Yearly need: 1,000. The part holds the stator and front shaft bearing of an 80 mm robot joint behind its gear. Distances run rearward from the gear flange's face; bolt places are on a 73 mm circle, their angles counted anticlockwise as seen from the rear.

- Gear flange: centring recess 66 mm, 2 mm deep. Round its mouth a 66 × 1 mm O-ring, in a rebate 68.5 mm across and 0.8 mm deep, seals the gear's grease against this part's front face. Fourteen screw heads, 4.5 mm wide and 2.5 mm high, stand out in 20 degree steps from 11 degrees, except at 11, 111, 191 and 291. There M2.5 screws enter 4.5 mm. A 2 mm pin enters 3 mm at 341.
- Gear cup: 49 mm bore. The spinning cam ends at −19 mm.
- Shaft seal: 35 × 4 mm, from −18 mm.
- Ball bearing: 37 × 4 mm, from −12.2 mm, with a wave spring in the 1 mm before it.
- Stator: 69 × 10 mm, from 4 mm; coils 64 mm across start at 1.5 mm.
- Rear bearing carrier: 69 mm spigot, face at 23 mm, M2 screws at 51, 141, 231 and 321 degrees, 2.5 mm dowel at 31.
- Load: 1.5 N m, 100 N of thrust either way and about 18 W of heat.

Heat and alignment shape this part; 1.5 N m puts only 1.5 / (4 × 0.0365) = 10 N on each M2.5 screw, and the thrust 25 N. Aluminium 6061-T6 carries the heat outward. Turning from bar lets me cut the front spigot, the stator's seat and the bearing's seat in one chucking, so they share an axis.

A 40 mm boss reaches 18 mm forward into the gear cup, with 4.5 mm clear all round and 1 mm to the cam. It holds the seal and the bearing, parted by a 0.8 mm stop. The spigot is 65.99 mm across and 1.8 mm long, so it doesn't bottom in the recess.

The stator bonds into a 69 mm bore against a shoulder at 4 mm. Pockets 2.8 mm deep clear the gear's screw heads.

The wall is 5.5 mm thick to hold the threads. Where there are none, I open the bore to 78 mm between 12.3 and 19 mm, and drill twenty-six 3.6 mm holes through the rest. It is clear anodised.

The model, in FreeCAD:

```python
"""Motor housing."""

import FreeCAD as App
import Part
from FreeCAD import Vector
from math import cos, hypot, radians, sin

BODY_D = 80
PROJECTION = 14.5  # from the joint's output face, where the _Z places start, to the ring in front of the gear flange; the part's own z starts at the flange's rear face
RING_L = 14.5
FLANGE_T = 3
HOUSING_L = 23
BOLT_R = 36.5  # the gear's screws and pin, and the carrier's screws and dowel
EDGE = 0.5  # chamfer on the end faces
LEAD = 0.3  # chamfer at seams, and lead-in of seats and spigots
FINE = 0.2  # broken edge
GEAR_PLAY = 0.01
DOWEL_PRESS = 0.02
PITCH = {1.6: 0.35, 2: 0.4, 2.5: 0.45, 3: 0.5}
SHAFT_BEARING = (30, 37, 4)  # 6706
SHAFT_SEAL = (28, 35, 4)
SPRING_GAP = 1
RING_BORE = 66
RING_PLACES, RING_ANGLE = 18, 111
RING_ANGLES = [RING_ANGLE + k * 360 / RING_PLACES for k in range(RING_PLACES)]
TIE_ANGLES = [RING_ANGLES[k] for k in (0, 4, 9, 13)]
MOUNT_ANGLES = [a for a in RING_ANGLES if a not in TIE_ANGLES]
FLEX_ANGLES = MOUNT_ANGLES  # the screws of the flexspline, which is the gear's cup and flange; their heads stand out toward this part
PLUG_ANGLE = 341
STATOR_D = 69
STATOR_AT = 4
HOUSING_SPIGOT, HOUSING_FLOOR, HOUSING_BORE = 1.8, 1.4, 65.4
BOSS_D, BOSS_L, SEAL_STOP_D, SEAL_STOP_L = 40, 18, 33, 0.8
RELIEF_D, RELIEF_FROM, RELIEF_TO = 78, 12.3, 19  # lightens the wall
LIGHT_R, LIGHT_D = 37, 3.6  # so do holes through it, between the threads and pins
POCKET_D, POCKET_H, TIE_DEPTH = 4.8, 2.8, 5.4
PIN_HOLE_D, PIN_HOLE_H = 2.05, 3.5
CARRIER_ANGLES = [RING_ANGLE - 60 + 90 * k for k in range(4)]
DOWEL_ANGLE = 31
DOWEL_D = 2.5
LIGHT_ANGLES = [a for a in range(RING_ANGLE % 10, 360, 10) if a not in [b % 360 for b in (*TIE_ANGLES, *CARRIER_ANGLES, DOWEL_ANGLE, PLUG_ANGLE)]]
RING_Z = PROJECTION
FLEX_Z = RING_Z + RING_L
HOUSING_Z = FLEX_Z + FLANGE_T
SHAFT_SEAL_Z = HOUSING_Z - BOSS_L
SPRING_Z = SHAFT_SEAL_Z + SHAFT_SEAL[2] + SEAL_STOP_L
FRONT_BEARING_Z = SPRING_Z + SPRING_GAP


def polar(r, angle):
    return r * cos(radians(angle)), r * sin(radians(angle))


def circle_of(r, angles):
    return [polar(r, a) for a in angles]


def chamfered(section):
    """The corners of a half section, given as (radius, z) or (radius, z, chamfer)."""
    points = []
    for k, (r, z, *size) in enumerate(section):
        for other in (section[k - 1], section[(k + 1) % len(section)]) if size else ():
            share = size[0] / hypot(other[0] - r, other[1] - z)
            points.append((r + (other[0] - r) * share, z + (other[1] - z) * share))
        if not size:
            points.append((r, z))
    return points


def half_section(section):
    points = [Vector(r, 0, z) for r, z in chamfered(section)]
    return Part.Face(Part.makePolygon(points + points[:1]))


def holes(r, angles, z, d, depth, front=False):
    """Holes on a bolt circle, from a face that looks to the rear or to the front."""
    inward = Vector(0, 0, 1 if front else -1)
    return [Part.makeCylinder(d / 2, depth, Vector(x, y, z), inward) for x, y in circle_of(r, angles)]


def drilled_depth(d, thread_depth):
    return thread_depth + 2.5 * PITCH[d]


def hollow(r, start, end):
    return Part.makeCylinder(r, end - start, Vector(0, 0, start))


SEAT_R, SPIGOT_R = (SHAFT_BEARING[1] + GEAR_PLAY) / 2, (RING_BORE - GEAR_PLAY) / 2
SEAL_TO, SEAT_FROM, SEAT_TO = SHAFT_SEAL[2] - BOSS_L, SPRING_Z - HOUSING_Z, FRONT_BEARING_Z + SHAFT_BEARING[2] + EDGE - HOUSING_Z
FLOOR_AT = HOUSING_FLOOR - HOUSING_SPIGOT
HOUSING_SECTION = [
    (SHAFT_SEAL[1] / 2, -BOSS_L, LEAD), (BOSS_D / 2, -BOSS_L, EDGE), (BOSS_D / 2, -HOUSING_SPIGOT),
    (SPIGOT_R, -HOUSING_SPIGOT, LEAD), (SPIGOT_R, 0), (BODY_D / 2, 0, LEAD),
    (BODY_D / 2, HOUSING_L, FINE), (STATOR_D / 2, HOUSING_L, LEAD), (STATOR_D / 2, STATOR_AT), (HOUSING_BORE / 2, STATOR_AT, FINE),
    (HOUSING_BORE / 2, FLOOR_AT, HOUSING_SPIGOT), (SEAT_R + FINE, FLOOR_AT, LEAD), (SEAT_R + FINE, SEAT_TO + 1), (SEAT_R, SEAT_TO), (SEAT_R, SEAT_FROM),
    (SEAL_STOP_D / 2, SEAT_FROM), (SEAL_STOP_D / 2, SEAL_TO), (SHAFT_SEAL[1] / 2, SEAL_TO)]
HOUSING_HOLLOW = (RELIEF_D / 2, RELIEF_FROM, RELIEF_TO)
REAR_LAND = HOUSING_L - RELIEF_TO

housing = half_section(HOUSING_SECTION).revolve(Vector(0, 0, 0), Vector(0, 0, 1), 360)
housing = housing.cut(hollow(*HOUSING_HOLLOW))
# room for the flexspline's screw heads
housing = housing.cut(holes(BOLT_R, FLEX_ANGLES, 0, POCKET_D, POCKET_H, front=True))
housing = housing.cut(holes(BOLT_R, TIE_ANGLES, 0, 2.5, TIE_DEPTH, front=True))
housing = housing.cut(holes(BOLT_R, TIE_ANGLES, 0, 2.5 - PITCH[2.5], drilled_depth(2.5, TIE_DEPTH), front=True))
housing = housing.cut(holes(BOLT_R, [PLUG_ANGLE], 0, PIN_HOLE_D, PIN_HOLE_H, front=True))
housing = housing.cut(holes(BOLT_R, CARRIER_ANGLES, HOUSING_L, 2, REAR_LAND + 1))
housing = housing.cut(holes(BOLT_R, [DOWEL_ANGLE], HOUSING_L, DOWEL_D - DOWEL_PRESS, REAR_LAND + 1))
housing = housing.cut(holes(LIGHT_R, LIGHT_ANGLES, HOUSING_L, LIGHT_D, HOUSING_L + 1))

result = housing
Part.show(result)
```
